Two angular-contact bearings carry a small shaft inside a hollow one. This part keeps their outer rings apart and so sets their preload, which must stay light.

- Bearings: 15 × 28 × 7, back to back, contact angle 25°, supplied as a matched pair for spacers of equal length.
- Both rings have tight fits: the shaft is 0.01 over size and the bore 0.01 under, at 27.99.
- The inner rings are clamped on a spacer 29 long and 19 outside, which turns relative to this part.
- The outer rings' faces can be touched only outside a diameter of 24.4.
- It must slide into the bore by hand.
- Sealed from dirt; 200 a year.

The length is what matters here. The tight fits add up to 0.02 of diameter, and about 0.8 of that reaches the raceways: 0.016, or 0.008 of radius. At 25° that equals 0.008 / tan 25° = 0.017 along the axis in each bearing, 0.034 for the pair. With spacers of equal length, this would all become extra preload.

So the outer spacer must be shorter than the inner one. A round 0.04 would be 0.006 too much: a light preload squeezes a pair of this size by only about 0.004, so the small shaft would have play. Nor does one length suit every set, as each 0.001 of interference shifts it by 0.0017. Each spacer is therefore turned to 29.2, which leaves about 0.1 to grind off each end, and ground to its own set: shorter than its inner spacer by 1.7 times the measured interference of shaft and bore together, averaged over the two bearings. At the fits above that gives 28.966, the length drawn.

The 1.7 is itself only near, as the 0.8 is rough and tight fits lower the contact angle a little. A tenth more or less moves the length by 0.003, which is most of the 0.004 that a light preload squeezes. So the factor must still be proved on the first sets: push the small shaft to and fro with a known force, compare its travel with the bearing maker's figure for light preload, and correct the factor before the rest are ground.

The outside is 27.9, which slides into the 27.99 bore. The inside is 24.5, so the ends bear on the outer rings alone and stay 2.75 clear of the turning spacer. That leaves a wall of 1.7.

C45 is stiff and easy to turn, and nothing rubs on it, so it is not hardened. It is turned, then ground to length.

The part in CadQuery (millimetres):

```python
"""Quill spacer."""

import cadquery as cq

LEAD_IN = 0.5
SLIP = 0.05
B_7902_D, B_7902_WIDTH = 28, 7
STUB_PAIR = (-73, -30)  # the outer ends of the bearing pair, along z
FIT_ALLOWANCE = 0.034  # 1.7 x the interference, here 0.02; each spacer is turned to 29.2 and ground to its own set
STUB_GAP = (STUB_PAIR[0] + B_7902_WIDTH, STUB_PAIR[1] - B_7902_WIDTH)

result = (
    cq.Workplane("XY", origin=(0, 0, STUB_GAP[0]))
    .circle((B_7902_D - 2 * SLIP) / 2)
    .circle(24.5 / 2)
    .extrude(STUB_GAP[1] - FIT_ALLOWANCE - STUB_GAP[0])
    .edges("%CIRCLE")
    .chamfer(LEAD_IN)
)
```
